- Foot plate of a camera mast between two robot arms. The mast is lifted off by hand for cleaning and must return with its camera's aim unchanged.
- Datum: the mast's axis, on the bed plate's top.
- Below: two 5 mm dowels stand 5 mm out of the bed plate, at x = 0 and x = −68.
- Above: a 40 × 40 mm aluminium profile, held by two angle brackets, each with one M8 screw at y = 46 and y = −46.
- Hold-down: a spindle presses with 950 N at x = −39. It sits in a yoke that stands from x = −56 to −22, with an opening 32 mm wide and 27 mm high.
- Someone may push the camera, 660 mm up, with 50 N from any side.
- Indoor hall, 0 to 45 °C; 150 a year.

A push at the camera tips the mast with 50 N × 0.66 m = 33 N m, and one spindle has to resist that in every direction. The plate's outline gives it the levers: 61 mm toward +x, 41 mm over the toe's end, and 35 mm slantwise, over the line from the toe's corner to the plate's, both rounded to 4 mm. The last is the least, with 950 N × 34.5 mm = 33 N m. The mast's own 2 kg, 61 mm from that line, add 1.2 N m: just enough.

So the sole is a plate of 43 × 134 mm with a toe 22 mm wide that runs through the yoke to x = −80. When the mast is pushed toward −x, the whole moment bends the toe at its root: 33,000 N mm / 367 mm³ = 90 MPa, easy for S235 at 10 mm thick.

A flat outline in mild steel is cheapest cut by laser. Then come two M8 threads for the brackets, a reamed 5 mm hole on the axis and a slot at x = −68. The hole places the mast and the slot only stops it turning, so the plate doesn't bind between its dowels. Dowels pressed into the bed plate are m6, 5.004 to 5.012 mm, and a plate with 5.00 mm openings would stick on them. So hole and slot are made between 5.02 and 5.03 mm wide, and drawn at 5.025; the mast lifts off by hand, and can turn by less than 0.03° either way. The plate reaches to x = 22 on one side, but only to x = −21 on the other: at −22 it would just meet the yoke, with no gap. The 1 mm takes only 0.2 mm from the least lever.

The model, in CadQuery:

```python
"""Mast sole. The clamp presses on its toe. Two dowels set it, so that the mast comes off by hand and goes back with the camera's aim unchanged."""

import cadquery as cq

DOWEL_PLAY = 1
MAST = 40
GUSSET_SIZE = (45, 38, 60)
GUSSET_FOOT_HOLE = 26
SOLE_THICK, TOE_WIDTH, TOE_REACH, SOLE_DOWEL_X = 10, 22, 80, 68
SOLE_BORE = 5.025  # width of the hole and the slot, 5.02 to 5.03, so that the plate lifts off its m6 dowels
YOKE_GAP = 1  # between the plate's edge and the clamp's yoke


def sole_outline():
    plate = (
        cq.Workplane("XY")
        .center(YOKE_GAP / 2, 0)
        .rect(MAST + 4 - YOKE_GAP, MAST + 2 * GUSSET_SIZE[0] + 4)
        .extrude(SOLE_THICK)
    )
    toe = cq.Workplane("XY").center(-TOE_REACH / 2, 0).rect(TOE_REACH, TOE_WIDTH).extrude(SOLE_THICK)
    return plate.union(toe).edges("|Z").fillet(4)


gusset_hole_y = MAST / 2 + GUSSET_FOOT_HOLE

sole = (
    sole_outline()
    .faces(">Z")
    .workplane(origin=(0, 0, 0))
    .pushPoints([(0, gusset_hole_y), (0, -gusset_hole_y)])
    .hole(8)
    .pushPoints([(0, 0)])
    .hole(SOLE_BORE)
    # For a dowel that only clocks: it points at the piece's axis.
    .pushPoints([(-SOLE_DOWEL_X, 0)])
    .slot2D(DOWEL_PLAY + SOLE_BORE, SOLE_BORE)
    .cutBlind(-SOLE_THICK)
)

result = sole
```
